Design the lever that releases a breaker's latch by turning clockwise. Datum is its 2 mm pivot pin: X forward, Y up, Z from the mid-plane of the 1.2 mm thick contact arm beside it.

- Pawl nose, Z 1.25 to 4.25: presses towards the pin with 1.6 N at radius 10.5, 16° below X. Overlap 0.8 mm.
- Heated strip, 4 mm wide: lies 1.4 mm under (−13.5, 12) and bends upwards. It may still be bent high when the lever returns, and must not trap it.
- Striker, 1.5 mm: rises 3 mm at X −12 from Y −4.9. Through the lever it must also knock up the contact arm, whose lower edge is near Y −1.
- Rod to the next pole, 1.5 mm: at (7.4, 7.2), Z 1.5 to 5.9.
- Reset spring: its leg acts at radius 6, 166°, Z 4.6. A 1.8 mm post at (0, 6) is the rest stop.
- Rocker: turns on the same pin and carries pawl and post. The places above are for closed contacts; at OFF the rocker stands 20° clockwise of that, lever included, and the returning pawl pushes the lever up to 4.4° further.
- Shells: their fixed shoulder fills the space forward of X −6.8 above Y 15.1. The lever must clear it even then.

A million a year.

Five neighbours act on this lever in different planes, so I mould it in glass-filled PA6: a flat plate 1.6 mm thick beside the contact arm, with local pads reaching across.

The pawl presses on the end of the seat, almost in line with the pin, so it resists release only by friction, about 0.3 N. An overlap of 0.8 mm at radius 10.5 means a turn of 4.4°.

A 2 mm finger reaches across the strip, with 0.4 mm idle travel. A spur beyond it stops the finger from dropping in under a strip that is still bent.

The anvil lies below the contact arm, its underside at Y −4.6. The striker runs 0.3 mm free, frees the latch after about 0.9 mm more, and then drives the anvil into the arm.

The rod gets a socket 4.4 mm long with a 1.6 mm bore. A peg takes the spring's leg, and the arm to the socket passes the post and rests on it.

CAD program (CadQuery, mm):

```python
"""Trip lever. Its four arms: latch seat, coupler socket, finger for the bimetal, anvil, through which the striker knocks the contact 1.4 open."""

from math import atan2, cos, degrees, dist, radians, sin
import cadquery as cq

slope = 0.6
pin_d = 2
coupler_d = 1.6
seat_r = 10.5
latch_depth = 0.8
tilt, pin_play = -20, 0.1  # the rocker on its OFF stop, with the contacts 6 apart; running holes over their pins
latch = -16
coupler_at, finger_at, spur_at, post_at = (7.4, 7.2), (-13.5, 12), (-16.4, 13.8), (0, 6)
lever_z = (2.7, 4.3)
socket_z = (1.5, 5.9)
arm_t = 1.2
leg_r = 6
leg_angle = 38
peg_d = 1.8


def polar(r, angle):
    return (r * cos(radians(angle)), r * sin(radians(angle)))


reset_turn = degrees(latch_depth / seat_r)  # after a trip, the returning pawl pushes the trip lever so far past OFF


def level(z, at=(0, 0), angle=0):
    return cq.Workplane("XY", origin=(at[0], at[1], z)).transformed(rotate=(0, 0, angle))


# Each pad runs from z0 to z1, narrowing by the mould's draft.
def outline(z0, z1, *points, angle=0):
    return level(z0, angle=angle).polyline(points).close().extrude(z1 - z0, taper=slope)


def rect(z0, z1, x0, y0, x1, y1):
    return outline(z0, z1, (x0, y0), (x1, y0), (x1, y1), (x0, y1))


def disc(z0, z1, d, at=(0, 0)):
    return level(z0, at).circle(d / 2).extrude(z1 - z0, taper=slope)


def bar(z0, z1, width, a, b):
    """A line of even width with round ends."""
    middle = ((a[0] + b[0]) / 2, (a[1] + b[1]) / 2)
    angle = degrees(atan2(b[1] - a[1], b[0] - a[0]))
    return level(z0, middle, angle).slot2D(dist(a, b) + width, width).extrude(z1 - z0, taper=slope)


def flat(z0, z1):
    """Clears the shells' shoulder as the latch resets."""
    return level(z0, finger_at, reset_turn - tilt).center(1, -0.5).rect(2, 5).extrude(z1 - z0, taper=-slope)


anvil, lip = (-14, -4.6, -10, -2.85), (-14, -4.6, -11.5, 3)
elbow = (post_at[0] + 2.3, post_at[1])
knee = polar(15, 90 + 2 * leg_angle)
seat_y = -latch_depth - 0.3

# latch seat
plate = (
    disc(*lever_z, 6)
    .union(outline(*lever_z, (0, 0), (seat_r, 0), (seat_r, -1.8), (0, -1.8), angle=latch))
    .union(outline(*lever_z, (0, seat_y), (12, seat_y), (12, -2.2), (0, -2.8), angle=latch))
)

# coupler arm
plate = (
    plate.union(bar(*lever_z, 2.6, (0, 0), elbow))
    .union(bar(*lever_z, 2.6, elbow, coupler_at))
    .union(disc(*lever_z, 3.3, coupler_at))
)

# finger, with a spur that keeps it from closing in under a hot bimetal
plate = (
    plate.union(bar(*lever_z, 2.6, finger_at, knee))
    .union(bar(*lever_z, 2.6, knee, (0, 0)))
    .union(bar(*lever_z, 1.2, finger_at, spur_at))
)

# anvil
plate = (
    plate.union(bar(*lever_z, 2.4, (0, 0), (-12, -3.2)))
    .union(rect(*lever_z, *anvil))
    .union(rect(*lever_z, *lip))
)

# pads under the plate
low_z = (lever_z[0], -1.5)
lip_z = (lever_z[0], arm_t / 2 + 0.1)
body = (
    plate.union(rect(*low_z, *anvil))
    .union(disc(*low_z, 2, finger_at))
    .union(rect(*lip_z, *lip))
    .union(bar(*lip_z, 1.2, finger_at, spur_at))
    .union(disc(*lip_z, 5.8))
)
body = body.cut(flat(lever_z[0], lever_z[1] + 1)).cut(flat(lever_z[0], low_z[1] - 1))

# coupler socket and peg
for z in zip(lever_z, socket_z):
    body = body.union(disc(*z, 3.25, coupler_at))
body = body.union(disc(lever_z[1], 5.6, peg_d, polar(leg_r, 90 + 2 * leg_angle)))

# pin holes
body = body.cut(level(-2).circle((pin_d + pin_play) / 2).extrude(10))
body = body.cut(level(-2, coupler_at).circle(coupler_d / 2).extrude(10))

result = body
```
